- A cryotube for 0.6 ml of watery sample, which may contain DMSO. Datum: its underside, z 0.
- Screw cap, 8 mm outside: three-start round thread, 6.8 mm x 0.75 pitch, 0.25 deep. Skirt ends at z 37.2; roof stops on the tube at z 40.9. A PP sealing lip, crest 5.2 +0.05/-0.025 mm, sits at z 39.05 to 39.25 and needs 0.05 to 0.2 mm of press.
- Rack well: square shaft, 7.35 mm at z 19.5 down to 7.1 at z 5.1; cone seat, 7.0 down to 6.6 at z 4.6; then a 6.6 hole to z 1.5. Four pointed lugs in the hole, 0.8 wide, reach in to 5.6 mm, tips at z 3.3.
- Must drop in at any angle, then resist 80 N mm.
- A pipette tip, 4.5 mm across at the mouth, reaches the floor.
- A 2.8 mm square code is read from below.
- -196 to 121 C, gamma sterilised; 9.6 million a year.

Medical PP suits the DMSO, the autoclave and the cap's lip, which then shrinks at the same rate. At 9.6 million a year it is injection moulded in many cavities.

- The bore at the lip is 5.1 +0.025/-0.05 mm, which gives the required press in every pair. It leaves 0.6 mm of wall behind the thread and clears the tip.
- Below the neck the bore tapers to 4.9 mm, so the core pin draws out. The brim volume is 0.74 ml, with about 0.70 ml below the lip zone, against 0.65 ml for the frozen sample.
- A collar 8 mm across stops 0.15 mm short of the cap's skirt, so the rim takes the closing force.
- The cone, 5.55 to 6.95 mm, rests on the seat.
- Four ribs, 6.4 mm across and 1 mm wide, stop against the lugs. Their 60 degree points slide past the lugs' points.
- A V floor gathers the last of the sample and keeps the foot's walls near 1 mm.
- The code lies in a recess 3.2 mm square, 0.2 deep, safe from rubbing.

CAD program (build123d, mm):

```python
"""Tube."""

from math import radians, tan
from build123d import *

DRAFT = 0.5
LEAN = tan(radians(DRAFT))
CAPPED_L, CAP_D, CAP_H = 44, 8, 6.8
CAP_Z = CAPPED_L - CAP_H
BARREL_D, BARREL_END_D, COLLAR_H = 7.2, 6.95, 0.7
SKIRT_GAP = 0.15  # left over the collar when the rim is home
CONE_Z, FOOT_H, FOOT_D, FOOT_AF = 5, 3.4, 5.55, 5
FIN_D, FIN_W, FIN_Z = 6.4, 1, 1.7  # four ribs that lock the foot in its well
POINT_SLOPE = tan(radians(60))  # ribs and lugs end in points, which turn a falling tube past each other
NECK_H = 3.7
THREAD_DEPTH = 0.25
THREAD_WALL = 0.6
THREAD_D = CAP_D - 2 * THREAD_WALL
RIM_Z = CAP_Z + NECK_H
BORE_D = THREAD_D - 2 * (THREAD_DEPTH + THREAD_WALL)
MOUTH_D, MOUTH_H = 5.3, 0.3  # lead-in for the cap's lip
FLOOR = [(0.8, 1), (3, 1.6), (3.3, 3.5), (4.9, 5.4)]  # diameter and height: the V floor follows the foot and the cone
CODE_W, CODE_DEPTH = 3.2, 0.2  # recess that guards the bottom code
UPRIGHT = (Align.CENTER, Align.CENTER, Align.MIN)


def level(z):
    return Plane.XY.offset(z)


collar_z, rib_top = CAP_Z - SKIRT_GAP, FIN_W / 2 + (CONE_Z - FIN_Z) * LEAN
with BuildPart() as tube:
    # Pointed ribs, round on the outside
    for turn in (45, 135):
        with BuildSketch(Plane.XZ.rotated((0, 0, turn))):
            Polygon((0, FIN_Z - FIN_W / 2 * POINT_SLOPE), (FIN_W / 2, FIN_Z), (rib_top, CONE_Z), (-rib_top, CONE_Z), (-FIN_W / 2, FIN_Z), align=None)
        extrude(amount=FIN_D, both=True)
    Cone(FIN_D / 2 - CONE_Z * LEAN, FIN_D / 2, CONE_Z, align=UPRIGHT, mode=Mode.INTERSECT)
    with BuildPart() as foot:
        with BuildSketch(level(FOOT_H)):
            RegularPolygon(FOOT_AF / 2, 8, major_radius=False, rotation=22.5)
        extrude(amount=-FOOT_H)
        draft(foot.faces().sort_by(Axis.Z)[1:-1], level(FOOT_H), -DRAFT)
        chamfer(foot.edges().group_by(Axis.Z)[0], 0.2)
    # Cone, barrel, collar and neck
    with BuildSketch(Plane.XZ) as outside:
        Polygon((0, FOOT_H), (FOOT_D / 2, FOOT_H), (BARREL_END_D / 2, CONE_Z),
                (BARREL_D / 2, collar_z - COLLAR_H - 0.3), (CAP_D / 2, collar_z - COLLAR_H), (CAP_D / 2, collar_z), (THREAD_D / 2, collar_z),
                (THREAD_D / 2, RIM_Z - THREAD_DEPTH), (THREAD_D / 2 - THREAD_DEPTH, RIM_Z), (0, RIM_Z), align=None)
        fillet(outside.vertices().sort_by_distance((THREAD_D / 2, collar_z))[0], SKIRT_GAP)
    revolve(axis=Axis.Z)
    # Bore and V floor: 0.74 ml to the brim
    with BuildSketch(Plane.XZ):
        Polygon((0, FLOOR[0][1]), *[(d / 2, z) for d, z in FLOOR], (BORE_D / 2, CAP_Z),
                (BORE_D / 2, RIM_Z - MOUTH_H), (MOUTH_D / 2, RIM_Z), (0, RIM_Z), align=None)
    revolve(axis=Axis.Z, mode=Mode.SUBTRACT)
    with BuildSketch():
        RectangleRounded(CODE_W, CODE_W, 0.3)
    extrude(amount=CODE_DEPTH, mode=Mode.SUBTRACT)

result = tube.part
```
